- Seals a round signal lead where it leaves a moulded encoder cover, to IP55.
- Lead: 6.5 mm jacket, straight through the middle.
- Hole in the cover: 9.4 mm at its mouth, narrowing by 0.6° a side, 8 mm deep. It ends on a floor with a 7.1 mm hole for the lead.
- Pushed in from outside by hand, with the lead through it.
- A tie inside the cover takes any pull on the lead.
- Estimated 90 °C at most.
- 3,000 a year.

With the pull taken elsewhere, this piece only has to seal, on the jacket and in the hole. A plain sleeve does both by being squeezed between them.

It is 9.7 mm outside with a 6.2 mm bore, each 0.3 mm tight on the diameter. The wall is 1.75 mm free and 1.45 mm at the hole's mouth, a squeeze of 17%. The hole's taper raises that to 21% near the floor, so the grip grows as it is pushed home.

The first millimetre is coned by 0.5 mm a side to start it in the hole. On the free piece the full diameter ends at 8 mm, the hole's depth, and a shallow cone rises 0.5 mm further and sheds water. Squeezed rubber keeps its volume: the piece has 357 mm³ and the hole round the lead has room for 280 mm³, so once it is pushed home its top stands about 2 mm out of the mouth.

NBR is cheap and bears 90 °C. The piece is pressed in a simple mould that parts at the upper shoulder, so no flash line crosses the sealing band.

The model, in build123d:

```python
"""Grommet. Drawn at its free size."""

from build123d import *

LEAD = 0.5  # lead-in chamfers
ENCODER_CABLE_D = 6.5
GROMMET_D, GROMMET_L, GROMMET_SQUEEZE = 9.4, 8, 0.3  # squeeze: on the diameter, in the cover and on the cable


def half_section(outside, bore=None):
    """What is revolved about Z: the face between two rows of (radius, z), or between one and the axis."""
    bore = bore or [(0, outside[0][1]), (0, outside[-1][1])]
    with BuildSketch(Plane.XZ) as section:
        with BuildLine():
            Polyline(*outside, *bore[::-1], close=True)
        make_face()
    return section.sketch


r, bore = (GROMMET_D + GROMMET_SQUEEZE) / 2, (ENCODER_CABLE_D - GROMMET_SQUEEZE) / 2
with BuildPart() as grommet:
    revolve(half_section([(r - LEAD, 0), (r, 2 * LEAD), (r, GROMMET_L), (r - 1, GROMMET_L + LEAD)], [(bore, 0), (bore, GROMMET_L + LEAD)]), Axis.Z)

result = grommet.part
```
